A robot's left upper arm is covered by two shells, front and back. This is the front one. It moves with the arm, which swings sideways from −10° to 100° about a y axis through the datum, the shoulder's centre. x is outward, y to the rear, z up.

- Arm bracket: a leg 10 thick, front face at y −40. Two M3 screws come through it from behind at x ±11, z −54, and stand 5 out.
- The back shell meets this one at y 3, seam 0.6. Its two 11.5 dia screw bosses reach forward to the leg at y −30.
- A fixed hood fills y −25.6 to 44. The fixed drive in it, 74 across round the y axis, begins at y −27.5 and comes down to z −37. The bracket that holds both has a foot at x −61.5 to −46, y −26 to 39, z ±26.
- Below z −138.6 a sleeve begins, about 88 across, which turns ±90° about z.
- The chest comes to x −62.
- Knocks only; red and smooth. 60 a year, and as many mirrored.

A thin, freely curved shell in small numbers: sintered PA12, 2.5 thick, painted.

The hood does not move with the arm, so the shell must never enter its width. From z −39 upward everything behind y −26.6 is left open, with 14 mm corners at the bottom. That is 1 mm clear of the hood and 2 of the drive's underside. The foot of the bracket is nearer: it has about 0.5 when the arm swings in to −10°. The drive's front 0.9 stands inside the cap, which turns round it with about 4 to spare. What remains above is a cap in front of the joint, bulging forward to y −64.

At the bottom the shell ends at z −138 with a nearly round section, 88 each way for the whole arm. The sleeve's edge therefore still lines up within 2 mm when it has turned 90°. Halfway, at 45°, the edges step by up to about 4 mm, for the section is 94 across its corners.

Two bosses, 11.5 across, reach back to the bracket's leg at y −40. Each has a 4 mm hole for a heat-set M3 insert, so the screws come from behind and the front stays plain. Where the back shell's bosses pass forward, this shell is cleared to 12.5.

CAD program (FreeCAD, mm):

```python
"""Shoulder front left."""

import math
import FreeCAD as App
import Part
from FreeCAD import Vector

WALL = 2.5
SEAM = 0.6
FAR = 600  # clear of any piece
HEAD_D = {3: 5.5}
Y = Vector(0, 1, 0)
sin, cos = (lambda a: math.sin(math.radians(a))), (lambda a: math.cos(math.radians(a)))


def disc(centres, d, start, end):
    """Round bosses or holes along y, from start up to end."""
    return [Part.makeCylinder(d / 2, end - start, Vector(x, start, z), Y) for x, z in centres]


def oval(row, turn):
    """The point of a row (z, x0, x1, y0, y1, front, back, mid) at an angle from +x; front and back: 2 an ellipse, 4 nearly square."""
    z, x0, x1, y0, y1, front, back, mid = row
    power, deep = (back, y1 - mid) if sin(turn) > 0 else (front, y0 - mid)
    return Vector((x0 + x1) / 2 + (x1 - x0) / 2 * math.copysign(abs(round(cos(turn), 9)) ** (2 / power), cos(turn)),
                  mid + deep * abs(round(sin(turn), 9)) ** (2 / power), z)


def spaced(row, start, count):
    """Points at even steps along half of a row."""
    fine = [oval(row, start + k * 0.75) for k in range(241)]
    run = [0]
    for a, b in zip(fine, fine[1:]):
        run.append(run[-1] + (b - a).Length)
    points, i = [fine[0]], 0
    for k in range(1, count):
        s = run[-1] * k / count
        while run[i + 1] <= s:
            i += 1
        points.append(fine[i] + (fine[i + 1] - fine[i]) * ((s - run[i]) / (run[i + 1] - run[i])))
    return points + [fine[-1]], run[-1] / count


def spline(points, first, last):
    """The cubic spline through points at parameters 0, 1, 2 and so on, with the given derivatives at its ends."""
    n = len(points) - 1
    before = [1 / 4] + [1 / 6] * (n - 2)  # weights of the neighbouring poles at each inner knot
    after = before[::-1]
    ratios, values = [0], [points[0] + first * (1 / 3)]
    for point, a, c in zip(points[1:-1], before, after):
        pivot = 1 - a - c - a * ratios[-1]
        values.append((point - values[-1] * a) * (1 / pivot))
        ratios.append(c / pivot)
    poles = [points[-1], points[-1] - last * (1 / 3)]
    for value, ratio in zip(values[:0:-1], ratios[:0:-1]):
        poles.append(value - poles[-1] * ratio)
    poles += [values[0], points[0]]
    curve = Part.BSplineCurve()
    curve.buildFromPolesMultsKnots(poles[::-1], [4] + [1] * (n - 1) + [4], [float(k) for k in range(n + 1)], False, 3)
    return curve.toShape()


def section(row, count=12):
    edges = []
    for start, way in ((0, 1), (180, -1)):
        points, step = spaced(row, start, count)
        edges.append(spline(points, Vector(0, way * step, 0), Vector(0, -way * step, 0)))
    return Part.Wire(edges)


def even(rows, count):
    """Rows at even steps, on curves that pass through the given ones and never overshoot them."""
    steps = [math.hypot(b[0] - a[0], max(abs(v - u) for u, v in zip(a[1:5], b[1:5]))) for a, b in zip(rows, rows[1:])]
    rates = [[(v - u) / h for u, v in zip(a, b)] for a, b, h in zip(rows, rows[1:], steps)]
    slopes = [rates[0], *([2 * p * q / (p + q) if p * q > 0 else 0 for p, q in zip(a, b)] for a, b in zip(rates, rates[1:])), rates[-1]]
    out = []
    for i in range(count):
        s, k = i * sum(steps) / (count - 1), 0
        while k < len(steps) - 1 and s > steps[k]:
            s, k = s - steps[k], k + 1
        t, h = s / steps[k], steps[k]
        out.append([(1 + 2 * t) * (1 - t) ** 2 * a + t * (1 - t) ** 2 * h * p + t * t * (3 - 2 * t) * b + t * t * (t - 1) * h * q
                    for a, b, p, q in zip(rows[k], rows[k + 1], slopes[k], slopes[k + 1])])
    return out


def sunk(rows, depth):
    """The rows of the surface that lies so deep under the given one."""
    out = []
    for k, row in enumerate(rows):
        a, b = rows[max(k - 1, 0)], rows[min(k + 1, len(rows) - 1)]
        lean = [math.atan2((b[i] - a[i]) * way, b[0] - a[0]) for i, way in zip((1, 2, 3, 4), (1, -1, 1, -1))]
        drop = depth * sum(map(math.sin, lean)) / 4
        inward = [max((depth - drop * math.sin(t)) / math.cos(t), 0.2 * depth) for t in lean]
        out.append([row[0] - drop, *(row[i] + way * min(w, 2.5 * depth) for i, way, w in zip((1, 2, 3, 4), (1, -1, 1, -1), inward)), *row[5:]])
    return out


def skin(rows, depth=0, count=22):
    """A smooth solid through rows that rise along z, or the one so deep under it."""
    return Part.makeLoft([section(row) for row in sunk(even(rows, count), depth)], True, False, False, 8)


ARM_LEG_Y = (-40, -30)
SHOULDER_SHELL_SCREWS = [(-11, -54), (11, -54)]
ARM_ROWS = ((-290, -40, 52, -42, 48, 3.6, 3.6, 0), (-245, -42, 53, -43, 50, 3.6, 3.6, 0), (-195, -42, 49, -42, 46, 3, 3, 0), (-140, -43, 45, -43, 45, 2.5, 2.5, 0), (-90, -43, 45, -50, 52, 2.5, 2.5, 0),
            (-40, -44, 47, -59, 59, 2.9, 3.2, 0), (0, -45, 47, -64, 62, 3, 3.6, 0), (22, -40, 41, -62, 60, 3, 3.6, 0), (37, -28, 29, -55, 56, 3, 3.6, 0), (45, -10, 11, -44, 50, 3, 3.4, 0))


def boss_d(d):
    return HEAD_D[d] + 6


def insert_seats(centres, d, face):
    return disc(centres, d + 1, face - (d + 5), face)


ARM_SEAM, ARM_SPLIT = -138, 3


def shoulder_slot():
    slot = Part.makeBox(2 * FAR, 45 + 26.6, FAR + 39, Vector(-FAR, -26.6, -39))
    corners = [e for e in slot.Edges if abs(e.Length - 2 * FAR) < 1e-6 and e.CenterOfMass.z < 0]
    return slot.makeFillet(14, corners)


def arm_wall():
    room = skin(ARM_ROWS, WALL)
    for boss in disc(SHOULDER_SHELL_SCREWS, boss_d(3), -FAR, ARM_LEG_Y[0]):
        room = room.cut(boss)
    return skin(ARM_ROWS).cut(room).cut(shoulder_slot())


shell = arm_wall()
shell = shell.common(Part.makeBox(2 * FAR, FAR + ARM_SPLIT - SEAM / 2, FAR - ARM_SEAM, Vector(-FAR, -FAR, ARM_SEAM)))
for seat in insert_seats(SHOULDER_SHELL_SCREWS, 3, ARM_LEG_Y[0]):
    shell = shell.cut(seat)

result = shell
Part.show(result)
```
